- Seals the turning stem of a hand-operated vacuum valve against outside air.
- The stem is 6.0 mm brass and turns a quarter turn at a time, unlubricated.
- The housing bore is 8.25 mm, plain for the first 1.0 mm above the stem's collar and tapped M9 x 0.75 for the gland from there up.
- Below is the flat top of the stem's 8 mm collar, which turns with the stem. Above is the flat nose of a screwed gland, 8 mm outside and 6.1 mm bore.
- A new seal has 1.46 mm between collar and gland; the gland can be screwed down a little further as the seal wears.
- Pressure difference 1 bar. Resin vapour, -20 to +60 °C.
- Friction must stay low, as the valve is worked with a finger.
- Replaceable from above once the gland is out.
- Quantity: 40,000 a year.

The space is a ring only 1.125 mm wide, and the stem runs dry. An O-ring of 1 mm cord wouldn't touch both walls. A solid PTFE ring fills the space, slides on brass without grease and resists resin vapour.

The ring is 8.25 mm outside and 6.0 mm inside, so it starts with no gap at the stem or the plain bore. Its top 0.46 mm stands in the gland's thread, so at the bore the lower 1.0 mm does the sealing. It is 1.5 mm high in a 1.46 mm space. The gland therefore nips it by 0.04 mm, just under 3%, which presses it against stem and bore without gripping hard. The gland can go down about 0.3 mm further to make up for wear.

Plain square edges suit the flat collar and gland nose, and the ring is turned and parted off from PTFE bar with no mould to pay for.

CAD program (FreeCAD, mm):

```python
"""Stem packing."""

import FreeCAD as App
import Part
from FreeCAD import Vector

STEM_D = 6
PACKING_D = 8.25
PACKING_T = 1.5

outside = PACKING_D
bore = STEM_D
height = PACKING_T

body = Part.makeCylinder(outside / 2, height)
hole = Part.makeCylinder(bore / 2, height + 2, Vector(0, 0, -1))

result = body.cut(hole)
Part.show(result)
```
